The front end of a servo motor bolts it to a machine by a flange with a 95 mm pilot 3 mm high and four 10 mm holes on a 115 mm circle, at the corners, for M8 screws put in from behind. Behind the mounting face it holds a 24x40x7 mm shaft seal at 1.5 mm and a 25x52x15 mm bearing at 13 mm, clamped by a 78 mm plate with three M4 screws on a 66 mm circle; an 84 mm winding head reaches to 36 mm, and at 50 mm the 108 mm square body begins, bored 96 mm, 6.5 mm deep, with M5 threads on a 105 mm circle at 26.5° and every 90°. The bearing takes 1,200 N radially and 100 N endwise, coolant splashes the outside, 75 mm hubs come up to the mounting face, and 1,500 are needed a year. The 11.4 kg motor is lifted by an M6 eye in the top, 20 mm behind the mounting face.

The bearing's bore and the body's spigot must share one axis. Both open to the rear, so they can be turned in one holding; the pilot and the seal's bore are turned from the front. A356 cast in a gravity die suits 1,500 a year and forms the corner pockets, which open sideways to let the M8 screws in. Flat seats leave 10 mm of flange under their heads.

The bearing bore is 14.8 mm deep, so the 15 mm ring stands 0.2 mm proud and the plate clamps the ring, not the casting. An 84 mm recess, 1 mm below the mounting face, lets the hubs in. The room behind is 88 mm, 2 mm clear of the winding all round.

A 95.92 mm spigot enters the body, with a 1.6 mm deep groove for a 2 mm O-ring. The M5 heads sit in counterbores 6 mm deep in the mounting face, so the flange still sits flat.

CAD program (CadQuery, mm):

```python
"""Front shield."""

from math import cos, radians, sin, tan
import cadquery as cq

frame = 108
flange = 110
front_length = 50
band = 59
hollow_r, hollow_draft = 24.5, 3
groove_count = 7
groove_pitch = 5.3
groove_depth = 4
groove_draft, groove_root_r, groove_runout_r = 12, 0.85, 14
cast_edge_r = 1
lead_in = 0.5
sides = (0, 90, 180, 270)
clearance = {3: 3.4, 4: 4.5, 5: 5.5}
pitch = {3: 0.5, 4: 0.7, 5: 0.8, 6: 1}
counterbore = {4: 8, 5: 9}
drill_point = 140
joint_bore, bore_lead, bore_lead_length = 96, 0.5, 1.2  # takes a spigot at each end of the housing
spigot_play = 0.08
spigot_length = 6
room_d = 88
gland_depth = 1.6
gland_width = 2.6
gland_start = 1.6
body_screw_circle, body_screw_angle = 105, 26.5
body_screw_grip = 44
flange_r, flange_thickness, flange_draft = 15, 11.5, 2.5
pilot_d, pilot_height = 95, 3
recess_d, recess_x = 84, 1  # a hub passes into the pilot and seats on the shaft's shoulder
eye_x, eye_seat_d, eye_thread, eye_drill = 20, 6, 10, 13  # M6 in the middle groove on top
bolt_circle, bolt_hole, bolt_seat_d, bolt_seat_x = 115, 10, 16, 10
pocket_band, pocket_rear_band, pocket_r, pocket_floor_r = 62, 60.5, 11, 1.5
ramp_x, lip_x = 43, 49
front_groove_width, groove_full_x, front_fin_gap = 3.2, 22, 2
seal_d = 40
seal_width = 7
seal_x = 1.5
web_bore, web_x, relief_d = 36, 11, 46  # a press sleeve and the circlip pass the web
front_bearing = (25, 33.6, 52, 15)  # 6205: bore, inner ring, outside, width
front_bearing_x = 13
retainer_x = front_bearing_x + front_bearing[3]
retainer_d = 78
retainer_play = 0.4
retainer_nip = 0.2  # the outer ring stands proud by more than its width's tolerance
retainer_screw_circle = 66
retainer_angles = (30, 150, 270)
hub_x = retainer_x - retainer_nip
hub_d, front_room_x = retainer_d + retainer_play, 30  # the retainer's pilot
small_thread, small_drill = 9, 12  # M4 holes


def polar(r, angle):
    return r * cos(radians(angle)), r * sin(radians(angle))


def on_circle(d, angles):
    return [polar(d / 2, a) for a in angles]


def slope(angle):
    return tan(radians(angle))


body_screws = on_circle(body_screw_circle, [body_screw_angle + a for a in sides])
flange_bolts = on_circle(bolt_circle, [45 + a for a in sides])
retainer_screws = on_circle(retainer_screw_circle, retainer_angles)
groove_offsets = [(k - groove_count // 2) * groove_pitch for k in range(groove_count)]


def turned(corners):
    """A round piece, from corners (diameter, z)."""
    return cq.Workplane("XZ").polyline([(d / 2, z) for d, z in corners]).close().revolve(360, (0, 0), (0, 1))


def to_axis(corners):
    """The same, closed along the axis."""
    return turned([(0, corners[0][1]), *corners, (0, corners[-1][1])])


def tapped_hole(d, thread, drilled):
    """A blind tapped hole that goes down from the origin."""
    core = d - pitch[d]
    return turned([(0, 0), (d, 0), (d, -thread), (core, -thread), (core, -drilled),
                   (0, -drilled - core / 2 / slope(drill_point / 2))])


def spigot_profile(bore, face, way):
    """A spigot for that bore, with its O-ring groove and lead-in, from the joint face outward."""
    d, root = bore - spigot_play, bore - 2 * gland_depth
    steps = [(d, 0), (d, gland_start), (root, gland_start), (root, gland_start + gland_width), (d, gland_start + gland_width),
             (d, spigot_length - lead_in), (d - 2 * lead_in, spigot_length)]
    return [(across, face + way * z) for across, z in steps]


def hollow_section(across, flat, radius, z):
    """The hollow in one corner of a body that is so wide across, between flat bands of that width."""
    edge, half, out = flat / 2, across / 2, flange / 2 + 5
    corner = (edge + half * slope(hollow_draft)) / (1 + slope(hollow_draft))
    mouth = edge - (out - half) * slope(hollow_draft)
    points = [(corner, corner), (out, mouth), (out, out), (mouth, out), (corner, corner)]
    return cq.Sketch().polygon(points).vertices("<(1,1,0)").fillet(radius).moved(cq.Location((0, 0, z)))


def cast_groove_section(width):
    """A cast groove in the side that faces +X."""
    floor, out = frame / 2 - groove_depth, frame / 2 + 2
    narrow, wide = (width / 2 + (x - frame / 2) * slope(groove_draft) for x in (floor, out))
    points = [(floor, -narrow), (out, -wide), (out, wide), (floor, narrow), (floor, -narrow)]
    return cq.Sketch().polygon(points).vertices("<X").fillet(groove_root_r)


def fin_end_section(across, z, gap):
    """What is taken off the cast fins where they stop short of a joint."""
    floor, out = across / 2 - groove_depth + 0.6, across / 2 + 1
    return [(floor, z + 3), (floor, z - gap), (across / 2 - 0.8, z - gap - 0.4), (out, z - gap - 2), (out, z + 3)]


def skin_section(z):
    """The outside of the casting, which tapers from the flange to the frame."""
    taper = (flange - frame) / front_length
    across = flange - taper * z
    return cq.Sketch().rect(across, across).vertices().fillet(flange_r - taper * z / 2).moved(cq.Location((0, 0, z)))


def is_pocket_rim(edge):
    """Whether an edge runs along the outside of the casting, around a pocket."""
    ends = edge.startPoint(), edge.endPoint()
    return (all(max(abs(p.x), abs(p.y)) > frame / 2 - 0.1 and p.z > 1 for p in ends)
            and edge.Center().z < front_length - 0.1)


def front_skin():
    """The outside of the front casting."""
    floor = cq.Plane(origin=(*flange_bolts[0], flange_thickness), normal=(*polar(slope(flange_draft), 45), 1))
    pocket = (
        cq.Workplane()
        .placeSketch(hollow_section(flange, pocket_band, pocket_r, flange_thickness - 3),
                     hollow_section(frame, pocket_rear_band, pocket_r, ramp_x),
                     hollow_section(frame, band, hollow_r, lip_x),
                     hollow_section(frame, band, hollow_r, front_length + 3))
        .loft(ruled=True)
        .intersect(cq.Workplane(floor).rect(2 * flange, 2 * flange).extrude(2 * front_length))
    )
    pocket = (
        pocket.faces("<Z").edges()
        .filter(lambda e: max(e.Center().x, e.Center().y) < flange / 2)
        .fillet(pocket_floor_r)
    )

    groove_sections = (
        cq.Workplane(origin=(0, 0, groove_full_x))
        .pushPoints([(0, y) for y in groove_offsets])
        .placeSketch(cast_groove_section(front_groove_width))
    )
    runout_x = frame / 2 - groove_depth + groove_runout_r
    grooves = groove_sections.extrude(front_length).union(
        groove_sections.revolve(60, (runout_x, 0), (runout_x, -1)))
    fin_ends = (
        cq.Workplane("XZ")
        .polyline(fin_end_section(frame, front_length, front_fin_gap)).close()
        .extrude(groove_offsets[-1], both=True)
    )

    skin = cq.Workplane().placeSketch(skin_section(0), skin_section(front_length)).loft(ruled=True)
    for angle in sides:
        skin = skin.cut(pocket.rotate((0, 0, 0), (0, 0, 1), angle))
    skin = skin.edges().filter(is_pocket_rim).fillet(cast_edge_r)
    for angle in sides:
        skin = skin.cut(grooves.rotate((0, 0, 0), (0, 0, 1), angle))
        skin = skin.cut(fin_ends.rotate((0, 0, 0), (0, 0, 1), angle))
    return skin


seal_bore_profile = [(recess_d + 2 * lead_in, -pilot_height), (recess_d, lead_in - pilot_height), (recess_d, recess_x),
                     (seal_d + 2 * bore_lead, recess_x), (seal_d, recess_x + bore_lead_length),
                     (seal_d, seal_x + seal_width), (web_bore, seal_x + seal_width)]
front_room_profile = [(room_d + 2 * lead_in, front_length + spigot_length), (room_d, front_length + spigot_length - bore_lead_length), (room_d, front_room_x)]
front_bore_profile = [(hub_d + 2 * lead_in, front_room_x), (hub_d, front_room_x - lead_in), (hub_d, hub_x),
                      (front_bearing[2] + 2 * lead_in, hub_x), (front_bearing[2], hub_x - lead_in),
                      (front_bearing[2], front_bearing_x), (relief_d, front_bearing_x), (relief_d, web_x), (web_bore, web_x)]
pilot_profile = [(pilot_d - 2 * lead_in, -pilot_height), (pilot_d, lead_in - pilot_height), (pilot_d, 0)]

shield = (
    front_skin()
    .union(to_axis(pilot_profile))
    .union(to_axis(spigot_profile(joint_bore, front_length, 1)))
    .cut(to_axis(seal_bore_profile + (front_room_profile + front_bore_profile)[::-1]))
)

# flat seats for the mounting bolts, open to the corners
shield = shield.cut(
    cq.Workplane(origin=(0, 0, bolt_seat_x))
    .polarArray(bolt_circle / 2 + bolt_seat_d, 45, 360, 4)
    .slot2D(3 * bolt_seat_d, bolt_seat_d)
    .extrude(4)
)
shield = shield.cut(cq.Workplane().pushPoints(flange_bolts).circle(bolt_hole / 2).extrude(flange_thickness))

shield = shield.cut(cq.Workplane().pushPoints(body_screws).circle(clearance[5] / 2).extrude(front_length))
shield = shield.cut(
    cq.Workplane().pushPoints(body_screws).circle(counterbore[5] / 2).extrude(front_length - body_screw_grip))

for x, y in retainer_screws:
    shield = shield.cut(tapped_hole(4, small_thread, small_drill).translate((x, y, hub_x)))

eye = (0, frame / 2 - groove_depth, eye_x)
shield = shield.cut(cq.Workplane("XZ", origin=eye).circle(eye_seat_d / 2).extrude(-2 * groove_depth))
shield = shield.cut(tapped_hole(6, eye_thread, eye_drill).rotate((0, 0, 0), (1, 0, 0), -90).translate(eye))

result = shield
```
